A push handle on a tool trolley is a bar carried at each end by one of these, so we need 2,000 a year. Datum: the fixing screw's axis at the wall's face; z out from the wall, y along the bar.

- Wall: 1.5 mm steel with a 3 mm plate and an M6 nut behind it, one per end. The other end's axis is 460 mm away.
- Bar: flat-oval aluminium tube, 40 x 20 with 9 mm corners and a 1.5 mm wall. The 40 mm side is upright. Its end is straight, centred at z = 46, and starts at y = 15.6. It has a 4.2 mm hole at y = 34 on the side facing the wall.

Someone may lean on the bar near one end with 300 N downward. The bar must not rattle. Hands touch the part, so no screw head should stand out. Oil and cold are normal in the garage.

This shape joins a post, a socket and a screw seat, which suits moulding. I choose PA6-GF30 for stiffness and resistance to oil.

The post is 49 mm high and 31 wide, rounded by 13 mm at its outer end. A 300 N lean at 46 mm gives 13.8 N m. Over half the post's height, that pulls the screw with about 575 N.

The post is hollow from the wall side, but a boss around the screw stands on the wall, so the screw clamps solid plastic: a seat 4 mm thick. The screw goes in through a 14 mm bore from outside, which a cover with a 16 mm rim can close.

The arm reaches y = 52 and takes 36 mm of the bar, whose end butts on the post. Four lands inside fit the tube without play, and a 4.2 mm hole on the wall side lines up with the bar's for a rivet. Drafts of about 0.6° free the cores, except at the lands, which are straight over some 25 mm to fit the tube; the core is polished lengthwise there.

The model, in FreeCAD:

```python
"""Handle elbow."""

import math

import FreeCAD as App
import Part
from FreeCAD import Vector

RIVET_HOLE = 4.2
M6_HOLE = 6.6
HANDLE_OFF = 46
GRIP_W = 20
GRIP_H = 40
GRIP_R = 9
POST_W, POST_T, POST_R, POST_ROUND, ELBOW_WALL, ELBOW_ARM, PLUG_D, PLUG_RIM = 49, 31, 14, 13, 3, 52, 14, 16
POST_H = HANDLE_OFF + POST_ROUND + 0.5
SCREW_SEAT, PLUG_SEAT, GRIP_RIVET = 4, POST_H - 2, 34

ALONG_ARM = App.Rotation(Vector(1, 0, 0), -90)
GRIP_RIVET_AT = Vector(0, GRIP_RIVET, HANDLE_OFF - GRIP_W / 2 - ELBOW_WALL)


def spread(length, taper):
    return length * math.tan(math.radians(taper))


def rounded_rect(width, height, radius, z=0):
    x, y = width / 2 - radius, height / 2 - radius
    centres = [(x, y), (-x, y), (-x, -y), (x, -y)]
    arcs = [
        Part.makeCircle(radius, Vector(cx, cy, z), Vector(0, 0, 1), 90 * i, 90 * (i + 1))
        for i, (cx, cy) in enumerate(centres)
    ]
    edges = []
    for i, arc in enumerate(arcs):
        following = arcs[(i + 1) % 4]
        edges.append(arc)
        edges.append(
            Part.makeLine(arc.valueAt(arc.LastParameter), following.valueAt(following.FirstParameter))
        )
    return Part.Wire(edges)


def tapered_block(width, height, radius, z_wide, z_narrow, taper):
    """Narrows by the taper angle on every side from z_wide to z_narrow."""
    inset = spread(abs(z_narrow - z_wide), taper)
    wide = rounded_rect(width, height, radius, z_wide)
    narrow = rounded_rect(width - 2 * inset, height - 2 * inset, radius - inset, z_narrow)
    sections = [wide, narrow] if z_wide < z_narrow else [narrow, wide]
    return Part.makeLoft(sections, True, True)


def round_top(solid, z, radius):
    edges = [e for e in solid.Edges if all(abs(v.Z - z) < 1e-4 for v in e.Vertexes)]
    return solid.makeFillet(radius, edges)


def elbow_post():
    section = Part.Face(rounded_rect(POST_W, POST_T, POST_R, HANDLE_OFF))
    top = round_top(section.extrude(Vector(0, 0, POST_H - HANDLE_OFF)), POST_H, POST_ROUND)
    leg = tapered_block(POST_W, POST_T, POST_R, HANDLE_OFF, 0, 0.6)
    return top.fuse(leg).removeSplitter()


def elbow_socket():
    """Takes the bar's end, which butts on the post, between four lands that leave it no play."""
    land_length = GRIP_RIVET + 6 - POST_R
    length = ELBOW_ARM - POST_R
    growth = spread(length, 0.6)
    socket = tapered_block(
        GRIP_H + 0.3 + 2 * growth, GRIP_W + 0.3 + 2 * growth, GRIP_R + growth, length, 0, 0.6
    )
    for side in (-1, 1):
        wide_land = Part.makeBox(10, 2, land_length, Vector(-5, side * (GRIP_W / 2 + 1) - 1, 0))
        side_land = Part.makeBox(2, 2, land_length, Vector(side * (GRIP_H / 2 + 1) - 1, -1, 0))
        socket = socket.cut(wide_land).cut(side_land)
    socket.Placement = App.Placement(Vector(0, POST_R, HANDLE_OFF), ALONG_ARM)
    return socket.cut(elbow_post())


def elbow_hollow():
    """Leaves a boss that stands on the wall, so that the screw clamps solid plastic."""
    top = POST_H - ELBOW_WALL
    hollow = tapered_block(
        POST_W - 2 * ELBOW_WALL + 1, POST_T - 2 * ELBOW_WALL + 1, POST_R - ELBOW_WALL, 0, top, 0.6
    )
    hollow = round_top(hollow, top, POST_ROUND - ELBOW_WALL)
    boss_r = PLUG_D / 2 + 2
    boss = Part.makeCone(boss_r, boss_r + spread(POST_H, 0.6), POST_H)
    return hollow.cut(boss)


def elbow_bore():
    """Down to the screw's seat, with a recess for the cover's rim."""
    depth = PLUG_SEAT - SCREW_SEAT
    bore = Part.makeCone(PLUG_D / 2 - spread(depth, 0.6), PLUG_D / 2, depth, Vector(0, 0, SCREW_SEAT))
    recess_r = PLUG_RIM / 2 + 0.2
    recess_h = POST_H - PLUG_SEAT
    recess = Part.makeCone(recess_r, recess_r + spread(recess_h, 1), recess_h, Vector(0, 0, PLUG_SEAT))
    return bore.fuse(recess)


arm = Part.Face(
    rounded_rect(GRIP_H + 2 * ELBOW_WALL, GRIP_W + 2 * ELBOW_WALL, GRIP_R + ELBOW_WALL)
).extrude(Vector(0, 0, ELBOW_ARM))
arm.Placement = App.Placement(Vector(0, 0, HANDLE_OFF), ALONG_ARM)
screw_hole = Part.makeCylinder(M6_HOLE / 2, POST_H)
rivet_hole = Part.makeCylinder(RIVET_HOLE / 2, ELBOW_WALL, GRIP_RIVET_AT)

result = (
    elbow_post()
    .fuse(arm)
    .cut(elbow_hollow())
    .cut(elbow_socket())
    .cut(elbow_bore())
    .cut(screw_hole)
    .cut(rivet_hole)
    .removeSplitter()
)
Part.show(result)
```
